- Two of these run side by side in a robot's forearm and carry torque to the wrist.
- Positions along the shaft, from the elbow axis:
  - rear: a hub of 12 mm bore, 33 mm long, with a 4 mm keyway, set on the shaft with retaining compound; it begins at 362 for one shaft and at 376 for the other, and has its own bearing
  - lip seal for a 17 mm shaft at 585–592
  - ball bearing 17 × 35 × 10 at 594–604
  - front: a 22-tooth gear, module 1.5, at 610–622, on an axis 33 mm away, to be driven 1:1
- Torque 10 N m at peak, about 1,200 rpm, reversing.
- Twist and tooth play both add to the tool's error.
- Grease behind the seal, oil in front. 4,000 a year.

One shaft can serve both places if its rear end suits either hub. The 12 mm journal therefore runs from 374 to 412, and a 16 mm key at 378–394 lies inside both hubs. The journal measures 11.97 mm, so that it slides into the hub; the compound fills this play, which would otherwise work as the torque reverses.

The driven gear sets 22 teeth for a 1:1 mesh. They are cut on the shaft, just in front of the bearing, where the overhang is short.

Between the ends the shaft is 16.5 mm thick. At 10 N m that 170 mm length twists by 0.003 rad. The 12 mm end sees about 30 MPa in shear, before the key seat's notch effect.

The bearing goes on from the rear: it slides over the 16.97 mm seal track, seats on 17.01 mm and stops at a 22 mm collar.

The seal lies behind the bearing, so it is fitted first and the shaft is pushed through it from the front. On the way, two edges could cut the lip. Relaxed, it is narrower than 16.5 mm, so it first meets the shoulder at 412, where my usual chamfer, 0.5 mm at 45°, would be too steep. Then the seal track begins at 582, where a plain step would stand square and 0.235 mm high. Both therefore have a 15° chamfer with its edges rounded to 0.5 mm: 2.8 mm long at 412, which starts it at 15 mm diameter, and 0.9 mm long at 582. Grinding the track sharpens its edge again, so that edge is polished round afterwards.

I use 31CrMoV9, nitrided after hobbing. It hardly moves in treatment, so a long slim shaft stays straight and the teeth keep their play. Only the seats and the seal track are ground.

The model, in CadQuery:

```python
"""Drive shaft."""

import math
import cadquery as cq

LEAD = 0.5  # lead-in chamfer
SLIP = 0.03  # play on the shaft's diameter
K5 = 0.01  # interference of a bearing's seat on the shaft
BACKLASH = 0.02
KEY = (4, 1.5)  # DIN 6885, shaft of 12: width, height above the shaft


def polar(r, angle):
    return r * math.cos(math.radians(angle)), r * math.sin(math.radians(angle))


MODULE, TEETH, GEAR_START, GEAR_END = 1.5, 22, 610, 622  # SHAFT_PINION
TIP = MODULE * (TEETH + 2)


def half_tooth(module, teeth, r, backlash=BACKLASH):
    """Half the angle, in degrees, of a 20 degree involute tooth at the radius r."""
    pressure, pitch_r = math.radians(20), module * teeth / 2
    there = math.acos(min(pitch_r * math.cos(pressure) / r, 1))
    thickness = module * (math.pi / 2 - backlash)
    return math.degrees(thickness / 2 / pitch_r + math.tan(pressure) - pressure - math.tan(there) + there)


def tooth_gaps():
    """What the hob takes out of a blank; one tooth points along x."""
    outer = TIP / 2 + 0.05
    root = TIP / 2 - 2.25 * MODULE
    foot = MODULE * TEETH / 2 * math.cos(math.radians(20))  # the base circle
    middle = (foot + outer) / 2

    def at(r, side, tooth=0):
        return polar(r, 360 * tooth / TEETH + side * half_tooth(MODULE, TEETH, r))

    gaps = cq.Workplane("XY", origin=(0, 0, GEAR_START)).circle(outer + 1).moveTo(*at(root, -1))
    for k in range(TEETH):
        if k:
            gaps = gaps.lineTo(*at(root, -1, k))
        gaps = (
            gaps.lineTo(*at(foot, -1, k))
            .threePointArc(at(middle, -1, k), at(outer, -1, k))
            .lineTo(*at(outer, 1, k))
            .threePointArc(at(middle, 1, k), at(foot, 1, k))
            .lineTo(*at(root, 1, k))
        )
    return gaps.close().extrude(GEAR_END - GEAR_START)


LIP_SLOPE, LIP_START, LIP_ROUND = 15, 15, 0.5  # chamfers that lead the seal's lip on: degrees, diameter where the first begins, radius of their edges


def lip_end(z, low, high):
    """Where a chamfer that widens the seal's lip from one diameter to the next ends."""
    return high / 2, z + (high - low) / 2 / math.tan(math.radians(LIP_SLOPE))


START, SHOULDER, FOOT = 374, 412, 582
END_R, WAIST, TRACK, SEAT_R = (12 - SLIP) / 2, 16.5, 17 - SLIP, (17 + K5) / 2
lip_corners = [(LIP_START / 2, SHOULDER), lip_end(SHOULDER, LIP_START, WAIST), lip_end(FOOT, WAIST, TRACK)]

# (radius, z) corners
profile = [
    (0, START),
    (END_R - LEAD, START),
    (END_R, START + LEAD),
    (END_R, SHOULDER),
    lip_corners[0],
    lip_corners[1],
    (WAIST / 2, FOOT),
    lip_corners[2],
    (TRACK / 2, 594),
    (SEAT_R, 594),
    (SEAT_R, 604),
    (11 - LEAD, 604),
    (11, 604 + LEAD),
    (11, GEAR_START),
    (TIP / 2 - LEAD, GEAR_START),
    (TIP / 2, GEAR_START + LEAD),
    (TIP / 2, GEAR_END - LEAD),
    (TIP / 2 - LEAD, GEAR_END),
    (0, GEAR_END),
]
section = cq.Sketch().polygon(profile + profile[:1])
for r, z in lip_corners:
    section = section.vertices(cq.selectors.NearestToPointSelector((r, z, 0))).fillet(LIP_ROUND).reset()

shaft = cq.Workplane("XZ").placeSketch(section).revolve(360, (0, 0, 0), (0, 1, 0))

# the closed groove of a round-ended key, on the shaft's +x side
SHAFT_KEY = (12, 378, 394)
key_d, key_start, key_end = SHAFT_KEY
width, height = KEY
key_outline = cq.Sketch().rect(width, key_end - key_start).vertices().fillet(width / 2 - 0.01).reset()
key_seat = (
    cq.Workplane("YZ", origin=(key_d / 2 + height - width, 0, (key_start + key_end) / 2))
    .placeSketch(key_outline)
    .extrude(width)
)

result = shaft.cut(tooth_gaps()).cut(key_seat)
```
